The top platform of a lift table is a channel bent from 8 mm steel plate, open side down: 532 mm wide outside, 55 mm deep, with an 18 mm outside bend radius. Its two ends are open. Close them, so that the flanges are tied together and no sharp plate ends face the people working round it.

A fabric skirt hangs round the platform. At each end its clamping band is held by two M6 screws, 180 mm either side of the middle and 38 mm below the platform's top. There's no reach behind for a spanner once the lift is together. The skirt weighs about 3 kg in all; otherwise expect knocks from trolleys and shoes. The platform is painted and used indoors. 80 a year.

I close the channel with a flat plate that follows its outside contour: 532 × 55 mm, with 18 mm radii at the two corners that meet the bends. It butts on the channel's ends and is welded to top and flanges, so it ties the flanges and covers the plate edges. The platform is steel, so this is S235 too, laser-cut and painted with the weldment.

The skirt's screws need threads, because nobody can hold a nut behind them. Two M6 holes are tapped straight into the plate, 180 mm from the middle and 38 mm below the top. At 6 mm thick they have one diameter of thread. That is ample for a skirt of 3 kg, and it leaves the plate stout enough for knocks.

The model, in CadQuery:

```python
"""Platform end, drawn upside down: y = 0 is the platform's top, and y runs downward from it."""

import cadquery as cq

TUB_W = 532
TUB_T = 6
PLATFORM_T, PLATFORM_BEND, PLATFORM_H = 8, 10, 55
BAND_DROP = 38
END_BAND_SCREWS = (-180, 180)


def pan_section(width, height, radius):
    """An outline that stands on y = 0, with both lower corners rounded."""
    return (
        cq.Sketch()
        .polygon([
            (-width / 2, 0),
            (width / 2, 0),
            (width / 2, height),
            (-width / 2, height),
            (-width / 2, 0),
        ])
        .vertices("<Y")
        .fillet(radius)
        .reset()
    )


end = (
    cq.Workplane("XY")
    .placeSketch(pan_section(TUB_W, PLATFORM_H, PLATFORM_BEND + PLATFORM_T))
    .extrude(TUB_T)
    .cut(
        cq.Workplane("XY")
        .pushPoints([(y, BAND_DROP) for y in END_BAND_SCREWS])
        .circle(6 / 2)  # M6
        .extrude(TUB_T)
    )
)

result = end
```
